This is the forward link of a rover's rocker. It joins the rocker's hub to the block that carries the front pair of wheels, and is welded to both.

Each end stands in a 5 mm deep socket: 32.2 mm round, with two flats 29.1 mm apart that face inboard and outboard. The socket floors are 150.6 mm apart. The flats set the angle between the two blocks while they are welded.

Worst load: a drop puts 800 N upward on a wheel. The force acts 385 mm ahead of the hub's face and 123 mm outboard of the link's axis. Weight matters, as the whole rover has a contest limit. Cables are tied along the outside, so leave no sharp edges. Two a year.

At the hub's weld the drop gives 800 × 0.385 = 308 N·m of bending and 98 N·m of twist. A round tube suits the twist, and the sockets set it at 32 mm outside. With a 3 mm wall the bending stress would be 170 MPa, well above the 110 to 125 MPa that 6061 keeps beside a weld. With 5 mm it would be 123 MPa, or 128 MPa with the twist. That is past the whole range, and 18 MPa over its low end, so 5 mm is too weak as well. The wall is therefore 8 mm, which leaves a 16 mm bore. That gives 102 MPa, or 106 MPa with the twist, for about 63 g more than with 5 mm. The margin is still thin, so the joint needs a proof load as well.

The tube is sawn to 150.6 mm. The mill cuts two flats at each end, 29 mm apart and 5.5 mm long, so they reach just past the sockets.

Five 12 mm holes at 26 mm pitch save weight. They run from side to side, through the level where vertical bending is least, and cost about 5% of the stiffness. The first is 23 mm from the end. Its edge is only 12 mm from the weld, within the 25 mm or so that welding softens. The section there is 5% weaker and bent 5% less, so it is stressed as much as the one at the weld. Tumbling rounds the edges for the cables.

The part in build123d (millimetres):

```python
"""Rocker arm. X runs along it from the hub's end, Z points outboard."""

import math
from build123d import *

DECK_Z = 300  # top of the rover's frame, above the floor
RAIL = 40
LIGHT_HOLE = 12  # lightening holes
WHEEL_R = 108
MID_AXLE = (345, WHEEL_R)
FRONT_AXLE = (725, WHEEL_R)
ROCKER_PIVOT = (322, DECK_Z - RAIL / 2)
BOGIE_PIVOT = ((MID_AXLE[0] + FRONT_AXLE[0]) / 2, 213)
TUBE = 32
ROCKER_WALL = 8  # welding softens the tube's ends, and the hub's end is bent most
TUBE_RISE = 18  # the tubes' axes pass this far above the pivots
FACE_AT = 40
KNUCKLE_FACE = 42
TUBE_FLATS, FLAT_L = 29, 5.5  # two flats at each end of a tube clock it for welding
SOCKET_DEPTH = 5
ARM_HOLES = (5, 26, 23)


def tube_line(pivot, end):
    """Slope and length of a tube's axis, from above the pivot down to its far end."""
    span = math.dist(pivot, end)
    slope = math.atan2(pivot[1] - end[1], abs(pivot[0] - end[0])) + math.asin(TUBE_RISE / span)
    return math.degrees(slope), math.sqrt(span**2 - TUBE_RISE**2)


ARM_SLOPE, ARM_RUN = tube_line(ROCKER_PIVOT, BOGIE_PIVOT)
TUBE_START, ARM_END = FACE_AT - SOCKET_DEPTH, KNUCKLE_FACE - SOCKET_DEPTH
ARM_L = ARM_RUN - TUBE_START - ARM_END


def row(holes):
    count, pitch, first = holes
    return [first + pitch * k for k in range(count)]


length = ARM_L
wall = ROCKER_WALL
holes = ARM_HOLES

with BuildPart() as tube:
    with BuildSketch(Plane.YZ):
        Circle(TUBE / 2)
        Circle(TUBE / 2 - wall, mode=Mode.SUBTRACT)
    extrude(amount=length)
    with Locations(*[(x, 0, way * (TUBE_FLATS + TUBE) / 2) for x in (0, length) for way in (-1, 1)]):
        Box(2 * FLAT_L, TUBE, TUBE, mode=Mode.SUBTRACT)
    with Locations(*[(x, 0) for x in row(holes)]):
        Hole(LIGHT_HOLE / 2)

result = tube.part
```
